- Slides in and out of a vane motor's rotor, and seals against the track round it. 220 bar on one side, 25 rpm.
- Radii from the motor's axis: slot floor 30.2 mm, slot mouth 47.6 mm, track 48 to 56 mm. The slot is 5 mm wide and ends in a 7 mm round hole, whose bottom is the slot's floor.
- Covers above and below are 40 mm apart.
- Two coil springs push it outward, 10 mm either side of mid-height: 2.9 mm diameter, 29.5 mm free, 9.9 mm when solid. They stand on flat seats cut into the slot's floor, at radius 30.1 mm.
- Oil that presses it out comes from a groove in each cover, radius 30.5 to 36 mm. It must get underneath even when the vane is pushed right in.
- Our grinders do flat faces and full rounds only, no free profiles.
- 2,400 a year.

Fully out, 8.4 mm of the vane stands in the oil like a shelf: 22 N/mm² × 8.4²/2 over 4.95²/6 gives 190 MPa at the slot's mouth, before the spring pockets are taken off. It also rubs all its life. Tool steel O1 at 58 HRC suits both.

The vane is 16.5 mm long. Pushed in, its middle stops 1.3 mm above the slot's floor, but the heel's long edges clear the round hole's wall by only 0.19 mm, so it can't be made longer; fully out, it still has 8.1 mm in the slot. Its thickness of 4.95 mm leaves 0.05 mm to slide, and its height of 39.96 mm leaves 0.02 mm at each cover.

Pockets of 3.2 mm, 13 mm deep, hold the springs. Without them a spring would have 1.4 mm to fit into. The inner corners are cut back by 2.5 mm, which opens the covers' grooves to the heel when the vane is in.

The tip is a half-round, so it touches the track in a line on slopes too. It is milled, then lapped, since no wheel here follows it. The flat faces are ground.

CAD program (CadQuery, mm):

```python
"""Vane. The heel's cut corners let the oil of the covers' grooves under it."""

import cadquery as cq

RING_H = 40
SIDE_GAP = 0.02
ROTOR_H = RING_H - 2 * SIDE_GAP
VANE_L = 16.5
VANE_T = 4.95
VANE_HEEL = 2.5
SPRING_ZS = (-10, 10)
VANE_POCKET = dict(diameter=3.2, depth=13)


def vane_outline():
    """The round tip touches x = 0."""
    r = VANE_T / 2
    return (
        cq.Workplane("XY")
        .moveTo(-VANE_L, -r)
        .lineTo(-r, -r)
        .threePointArc((0, 0), (-r, r))
        .lineTo(-VANE_L, r)
        .close()
    )


vane = (
    vane_outline()
    .extrude(ROTOR_H / 2, both=True)
    .faces("<X")
    .edges("|Y")
    .chamfer(VANE_HEEL)
    .faces("<X")
    .workplane(origin=(0, 0, 0))
    .pushPoints([(0, z) for z in SPRING_ZS])
    .hole(**VANE_POCKET)
)

result = vane
```
